The lower motor of a coaxial drone arm hangs from this half of a split clamp. Datum: the tube's axis at the motor's centre; x across, y along the tube toward the lamp, z toward the motor.

- Tube: 55 mm outside, ends at y = 36.5.
- Other half: meets this one at z = 0, with four M6 screws at x ±38, y ±12, tightened to 8 N m.
- Cross pin: 6 mm, along z at y = -31, reaching z = 32.5.
- Motor: seat at z = 78, leaning 2° toward +x; 52 mm pilot; four M6 screws on a 35 mm radius at 39, 141, 219 and 321°. A 51 mm cover reaches 9.5 mm behind the seat. Air slots at 43 mm radius, front and rear, must stay open.
- Lamp: seats at y = 39, M3 screw at z = 35.5.
- Phase leads: three, 6.5 mm thick, run from the motor past the tube at x = -20 to -31, y = -47 to -50; cable ties through the half hold them.

Loads are 450 N toward the tube and 39 N m about the motor's axis. Outdoor use, 300 a year.

The half must grip a tube, hold a leaning motor and leave its air free. I mill it from a 6061-T6 block, since 300 a year won't repay a casting tool.

Two cheeks, each 16 mm thick, carry the tube. A 15 mm deck under the motor and two clamp rails join them, and the middle stays open. The body is 92 mm wide low down and 75 mm at the seat.

The half stops 0.75 mm short of the split plane, so the screws squeeze the tube and not the two halves. Each pulls 8 / (0.2 x 0.006) = 6.7 kN into threads cut right through the rail. The pin's hole is 6.2 mm and runs the way the clamp closes, so the pin can't hold it open.

A 52 mm pocket, 20 mm deep, takes the pilot and clears the cover. The motor's threads are 12.5 mm deep. Notches 30 mm wide in the deck's front and rear edges let air reach the slots.

The part in CadQuery (millimetres):

```python
"""Lower mount."""

import math
import cadquery as cq

LEAD_IN = 0.5
TUBE_D = 55
PIN_L = 65
PIN_Y = 31
PIN_HOLE_D = 6.2
CANT = 2
SEAT_Z, MOUNT_W, MOUNT_TOP_W, MOUNT_L, SPLIT = 78, 92, 75, 78, 1.5
KNEE_Z, KNEE_R = 14, 80
CHEEK, RAIL_Z, DECK_Z, WAIST, WAIST_L, ARCH_R = 16, 18, 63, 65, 36, 5.2
CLAMP_SCREWS = [(x, y) for x in (-38, 38) for y in (-12, 12)]  # 8 N m, crosswise: 7 kN each, 65 MPa in the rails
CROWN_WINDOW = [(11.5, 48.5), (15.5, 55.5), (9, 62.5), (-9, 62.5), (-15.5, 55.5), (-11.5, 48.5)]
CORNER_X, CORNER_Z, RING_R, WINDOW_R, CORNER_R = (5, 28.5), 43.5, 33, 3.1, 8
TIE_HOLE_D, TIE_HOLE_X, TIE_HOLE_Z = 3.4, 21.5, 61
LAMP_SCREW_Z, LAMP_THREAD = 35.5, 8
VENT_NOTCH, VENT_NOTCH_L = (30, 6.2), 8  # keeps the motor's front and rear slots open
MOTOR_THREAD, PILOT_DEPTH = 12.5, 20
PILOT_D = 52
MOTOR_SCREW_R = 35
MOTOR_SCREW_ANGLES = (39, 141, 219, 321)


def polar(radius, angle):
    return radius * math.cos(math.radians(angle)), radius * math.sin(math.radians(angle))


def circle_of(radius, angles):
    return [polar(radius, angle) for angle in angles]


MOTOR_SCREWS = circle_of(MOTOR_SCREW_R, MOTOR_SCREW_ANGLES)


def mount_body():
    """A mount half before its bore."""
    fall = MOUNT_TOP_W / 2 * math.tan(math.radians(CANT))
    knees = cq.selectors.BoxSelector((-MOUNT_W, -MOUNT_L, KNEE_Z - 1), (MOUNT_W, MOUNT_L, KNEE_Z + 1))
    return (
        cq.Workplane("XZ")
        .polyline([(MOUNT_W / 2, SPLIT / 2), (MOUNT_W / 2, KNEE_Z), (MOUNT_TOP_W / 2, SEAT_Z - fall),
                   (-MOUNT_TOP_W / 2, SEAT_Z + fall), (-MOUNT_W / 2, KNEE_Z), (-MOUNT_W / 2, SPLIT / 2)])
        .close()
        .extrude(MOUNT_L / 2, both=True)
        .edges("|Y").edges(knees).fillet(KNEE_R)
    )


def mount_windows():
    corner = (
        cq.Workplane("XZ")
        .polyline([(CORNER_X[0], 0), (CORNER_X[1], 0), (CORNER_X[1], CORNER_Z), (CORNER_X[0], CORNER_Z)])
        .close()
        .extrude(MOUNT_L / 2, both=True)
        .cut(cq.Workplane("XZ").circle(RING_R).extrude(MOUNT_L, both=True))
        .edges("|Y and (not (>X and >Z))").fillet(WINDOW_R)
        .edges(">X and >Z").fillet(CORNER_R)
    )
    crown = (
        cq.Workplane("XZ")
        .polyline(CROWN_WINDOW).close()
        .extrude(MOUNT_L / 2, both=True)
        .edges("|Y").fillet(WINDOW_R)
    )
    return crown.union(corner).union(corner.mirror("YZ"))


front = 1
clamp_hole = 6

arch = MOUNT_L - 2 * CHEEK
half = (
    mount_body()
    .cut(cq.Workplane("XZ").circle(TUBE_D / 2).extrude(MOUNT_L, both=True))  # H8 on the arm tube
    .cut(mount_windows())
    .cut(
        cq.Workplane("XZ")
        .pushPoints([(TIE_HOLE_X, TIE_HOLE_Z), (-TIE_HOLE_X, TIE_HOLE_Z)])
        .circle(TIE_HOLE_D / 2)
        .extrude(MOUNT_L, both=True)
    )
    .cut(
        cq.Workplane("XY", origin=(0, 0, (RAIL_Z + DECK_Z) / 2))
        .box(2 * MOUNT_W, arch, DECK_Z - RAIL_Z)
        .edges("|X").fillet(ARCH_R)
    )
)

for side in (-1, 1):  # as in the other half, where the driver goes down here to the screw heads
    half = half.cut(
        cq.Workplane("XY", origin=(side * (WAIST + MOUNT_W) / 2, 0, DECK_Z))
        .box(MOUNT_W, WAIST_L, DECK_Z - RAIL_Z)
    )

half = half.cut(cq.Workplane("XY").pushPoints(CLAMP_SCREWS).circle(clamp_hole / 2).extrude(RAIL_Z + 1))
half = half.cut(cq.Workplane("XY").center(0, -front * PIN_Y).circle(PIN_HOLE_D / 2).extrude(PIN_L / 2 + 1))

seat = cq.Workplane("XY", origin=(0, 0, SEAT_Z)).transformed(rotate=(0, CANT, 0))
lead_in = cq.Solid.makeCone(PILOT_D / 2 + LEAD_IN, PILOT_D / 2, LEAD_IN,
                            pnt=seat.plane.origin, dir=seat.plane.zDir * -1)
half = (
    half
    .cut(seat.circle(PILOT_D / 2).extrude(-PILOT_DEPTH))
    .cut(cq.Workplane(obj=lead_in))
    .cut(seat.pushPoints(MOTOR_SCREWS).circle(3).extrude(-MOTOR_THREAD))
)

for side in (-1, 1):
    half = half.cut(
        cq.Workplane("XZ", origin=(0, side * (MOUNT_L - VENT_NOTCH_L) / 2, SEAT_Z))
        .slot2D(*VENT_NOTCH, angle=-CANT)
        .extrude(VENT_NOTCH_L / 2, both=True)
    )

half = half.cut(
    cq.Workplane("XZ", origin=(0, front * MOUNT_L / 2, LAMP_SCREW_Z))
    .circle(1.5)
    .extrude(front * LAMP_THREAD)
)

result = half
```
